The round skin of a robot's upper arm needs a support near the shoulder, one on each side.

Measured from the arm's long axis:
- The rib stands on the flat outer face of a rail, 48 mm out and about 56 mm wide here. Two M5 screws come through the rail from inside, 21 mm to either side of its middle.
- The skin is a formed half shell with an inside radius of 76.4 mm, whose wall may come out 0.35 mm too thick. Four M3 screws hold it, at 22.5° and 67.5° to either side of the rail's middle.
- Two air muscles, centred 32.5 mm above and below the axis, swell to 70 mm across.
- Hoses and cables run along the rail's middle, up to 68 mm out.

People push the arm by hand, about 100 N. Yearly need: 20.

The rib must reach from a flat rail to a round skin, past muscles that swell and over hoses. I mill it from 10 mm 6061-T6 plate. That thickness leaves metal round the M5 threads in its foot and the M3 threads in its rim.

The rim has a radius of 76.0 mm, 0.4 mm less than the skin, so a thick wall still goes on. Two wings carry the rim out to the screws at 67.5°. Their inner edges stay over 4 mm clear of the swollen muscles, and corners of 12 mm radius let a stout cutter in.

A window 30 mm wide, open towards the rail, passes the hoses. It reaches 68 mm out and leaves a bridge of 8 mm under the skin, enough for the 100 N of a hand. The foot stands on both sides of the window, where its two M5 threads are 11 mm deep.

The model, in CadQuery:

```python
"""Rear rib."""

from math import cos, pi, radians, sin, sqrt, tan
import cadquery as cq

SWING = 18
LIFT = 6
BEND = 66
SHOULDER_HEIGHT = 840
ARM_LENGTH = 660
SKIN = 2.5
ARM_R, ARM_SEAM, DOME_R = 79, 68, 71
ARM_SHAPE = [(ARM_SEAM + 3, ARM_R), (260, 78.3), (420, 76.7), (550, 74.3), (ARM_LENGTH, DOME_R)]  # along, radius
ANCHOR_X = 670
CHAINS = {
    "08B-1": dict(pitch=12.7, roller=8.51, pin=4.45, inner=7.75, plate=(1.7, 11), wide=17, tooth=7.2),
    "12B-1": dict(pitch=19.05, roller=12.07, pin=5.72, inner=11.68, plate=(1.9, 16), wide=22.7, tooth=11.1),
}
CHEEK_Z, CHEEK_T = 36, 12
TABLE_Z = 275
TABLE_T = 20
ANCHOR_T = 25
CARRIER_3 = -170
MUSCLE_JOINTS = {
    "swing": dict(chain="08B-1", teeth=17, travel=(SWING - 90, SWING + 90), key=180 - SWING, lever=66, near=60, anchor=ANCHOR_X),
    "lift": dict(chain="12B-1", teeth=13, travel=(LIFT - 60, LIFT + 40), key=180, lever=68, near=82, anchor=SHOULDER_HEIGHT - TABLE_Z - TABLE_T),
    "bend": dict(chain="08B-1", teeth=16, travel=(BEND - 150, BEND), key=270 - BEND, lever=56, near=80, anchor=ARM_LENGTH - CARRIER_3 - 38 - ANCHOR_T),
}
MUSCLES = {
    40: dict(stud=(12, 21), neck=(26, 20), nut=(52, 55), turn=0, tube=54, full=80, eye=(10, 34), ports=40, jam=6),
    20: dict(stud=(10, 20), neck=(18, 16), nut=(27, 30), turn=30, tube=28, full=40, eye=(6, 12), ports=75, jam=0),
}
BRAID = 25  # the angle of the fibres in a slack muscle
REAR_RIB = 81
REAR_RIB_T = 10
THREAD = {2.5: 0.45, 3: 0.5, 4: 0.7, 5: 0.8, 6: 1, 8: 1.25, 10: 1.5, 12: 1.75}  # ISO coarse


def at(x, y, z=0, out=(0, 0, 1)):
    """A place on a face; its z points out of the face."""
    return cq.Location(cq.Plane(origin=(x, y, z), normal=out))


def polar(r, angle):
    return r * cos(radians(angle)), r * sin(radians(angle))


def radial(r, angles, z=0):
    return [at(*polar(r, a), z, (*polar(1, a), 0)) for a in angles]


def spun(profile):
    """The solid of a profile of (radius, z) about z."""
    return cq.Workplane("XZ").polyline(profile).close().revolve(360, (0, 0), (0, 1))


def cut(body, places, tool):
    for p in places:
        body = body.cut(cq.Workplane(obj=tool.val().moved(p)))
    return body


def drill(body, places, d, depth, above=0):
    """Plain holes, into the face at each place."""
    return cut(body, places, cq.Workplane("XY", origin=(0, 0, -depth)).circle(d / 2).extrude(depth + above))


def tap(body, places, d, depth, above=0):
    """Blind tapped holes; the tap drill runs on for three pitches."""
    core, end = (d - THREAD[d]) / 2, -depth - 3 * THREAD[d]
    return cut(body, places, spun([(0, above), (d / 2, above), (d / 2, -depth), (core, -depth), (core, end), (0, end - core * tan(radians(31)))]))


def chain_of(joint):
    return CHAINS[MUSCLE_JOINTS[joint]["chain"]]


def sprocket_r(joint):
    return chain_of(joint)["pitch"] / 2 / sin(pi / MUSCLE_JOINTS[joint]["teeth"])


def feed(joint):
    """Chain that passes for each degree."""
    return chain_of(joint)["pitch"] * MUSCLE_JOINTS[joint]["teeth"] / 360


def stroke(joint):
    low, high = MUSCLE_JOINTS[joint]["travel"]
    return feed(joint) * (high - low)


def swollen(bore, free, shorter):
    """How thick a muscle of that free length grows as it shortens. The frame and the hoses leave it this room."""
    girth = lambda share: sqrt(1 - ((1 - share) * cos(radians(BRAID))) ** 2)
    return MUSCLES[bore]["full"] * girth(shorter / free) / girth(0.25)


def free_length(bore, extended):
    m = MUSCLES[bore]
    return extended - m["jam"] - m["neck"][1] - 2 * m["nut"][1]


def joint_span(joint):
    """From the anchor's face to the head of a slack muscle."""
    return MUSCLE_JOINTS[joint]["anchor"] - MUSCLE_JOINTS[joint]["near"]


OUTSIDE = CHEEK_Z + CHEEK_T
FORMED_PLAY = 0.4
REAR_RIB_FEET = (-21, 21)
BEND_ROOM = round(swollen(40, free_length(40, joint_span("bend")), stroke("bend")) / 2 + 3)
SHELL_SCREW_ANGLES = (67.5, 22.5, -22.5, -67.5)  # from the side


def arm_radius(x):
    (x0, r0), (x1, r1) = next(pair for pair in zip(ARM_SHAPE, ARM_SHAPE[1:]) if x <= pair[1][0])
    return r0 + (r1 - r0) * (x - x0) / (x1 - x0)


def rib_radius(x, thick):
    return round(arm_radius(x + thick / 2) - SKIN - FORMED_PLAY, 1)


r = rib_radius(REAR_RIB, REAR_RIB_T)
tip = sqrt(r**2 - 22**2)
wing = [(22, sprocket_r("bend") + BEND_ROOM - 5), (40, 56), (OUTSIDE, 36)]
rib = (
    cq.Workplane("XY", origin=(0, 0, -REAR_RIB_T / 2))
    .moveTo(22, -tip)
    .threePointArc((r, 0), (22, tip))
    .polyline(wing + [(x, -y) for x, y in wing[::-1]], includeCurrent=True)
    .close()
    .extrude(REAR_RIB_T)
    .edges("|Z and (not <X)")
    .fillet(12)  # the corners that a cutter cannot reach into
)
window = cq.Workplane("XY").box(40, 30, REAR_RIB_T).edges("|Z").fillet(6)
rib = rib.cut(window.translate((OUTSIDE, 0, 0)))  # hoses and cables pass here
rib = tap(rib, [at(OUTSIDE, y, 0, (-1, 0, 0)) for y in REAR_RIB_FEET], 5, 11)
rib = drill(rib, radial(r, SHELL_SCREW_ANGLES[::3]), 3, 14, 1)
rib = tap(rib, radial(r, SHELL_SCREW_ANGLES[1:3]), 3, 7, 1)

result = rib
```
